This is the fixed part of a patrol robot's telescopic mast, needed 120 times a year. Heights are from its lower end, which is welded to an aluminium foot plate.

- Upper end at 311 mm. It carries a plate with a 124.8 mm spigot, 12 mm deep, held by four radial M3 countersunk screws 6 mm below the end.
- A sleeve with a 130.4 mm bore is welded on outside, from 32 to 102 mm.
- A guide ring with a 130.8 mm bore slides outside between 109 and 279 mm.
- Inside stand an actuator with a 66 mm foot, and two bushings of 28 mm diameter, 42 mm to each side of the centre, down to 251 mm.
- A 2 mm sensor lead enters from the front, just above the sleeve.
- Bending moment at the foot: 40 N m. Rain outside.

Stock 6061 tube of 130 mm outside diameter and 3 mm wall does nearly all of this as it comes. It fits the sleeve and the sliding ring, welds to the foot, and its 124 mm bore clears the bushings, which measure 112 mm across. Strength isn't the issue: 40,000 N mm on a section modulus of 37,000 mm³ gives 1.1 MPa.

The tube is sawn to 311 mm. Its upper end is bored to 125 mm for 13 mm, because drawn tube isn't round enough to centre the plate. That leaves a wall of 2.5 mm, still enough to sink the heads of the M3 screws. They lie 0.2 mm below the surface and above the ring's travel, so nothing catches.

The lead's 3 mm hole sits at 103.6 mm, between the sleeve and the lowest place of the ring. It is 1 mm wider than the lead, and the rain that runs down the tube would get in by that gap. So the hole is filled with neutral-cure silicone once the lead is threaded, before the actuator goes in. To change the lead, the silicone has to be cut out and renewed.

The model, in CadQuery:

```python
"""Inner tube."""

import cadquery as cq

SLAB = 7.94
CLEAR = {3: 3.4, 4: 4.5, 5: 5.5, 6: 6.6, 8: 9, 10: 11}  # ISO 273 medium holes
SHELF_Z = 465
INNER_D = 130
MAST_WALL = 3
SLEEVE_Z1 = 575
PINCH_HOLE = 3
GUIDE_Z = 778
SPIGOT_H = 6
SKIRT_H = 12
SEAT_WALL = 2.5
FOOT_TOP = SHELF_Z + SLAB


def countersink(x, d, depth, above):
    """For ISO 10642 heads."""
    head, hole = 1.12 * d, CLEAR[d] / 2
    return (
        cq.Workplane("XY")
        .polyline([
            (x + above, 0),
            (x + above, head),
            (x, head),
            (x + hole - head, hole),
            (x - depth, hole),
            (x - depth, 0),
        ])
        .close()
        .revolve(360, (0, 0), (1, 0))
    )


top = GUIDE_Z + SPIGOT_H - FOOT_TOP
part = (
    cq.Workplane("XY")
    .circle(INNER_D / 2)
    .circle(INNER_D / 2 - MAST_WALL)
    .extrude(top)
    .faces(">Z")
    .workplane(origin=(0, 0, top))
    .hole(INNER_D - 2 * SEAT_WALL, SKIRT_H + 1)
)

guide_screw = countersink(INNER_D / 2 - 0.2, 3, MAST_WALL + 1, 1).translate(
    (0, 0, GUIDE_Z - FOOT_TOP - SKIRT_H / 2 + SPIGOT_H)
)
for k in range(4):
    part = part.cut(guide_screw.rotate((0, 0, 0), (0, 0, 1), 45 + 90 * k))

pinch_hole = (
    cq.Workplane("XZ", origin=(0, -INNER_D / 2, SLEEVE_Z1 + PINCH_HOLE / 2 - FOOT_TOP))
    .circle(PINCH_HOLE / 2)
    .extrude(-(MAST_WALL + 1))
)
part = part.cut(pinch_hole)  # filled with silicone round the lead, against rain

result = part
```
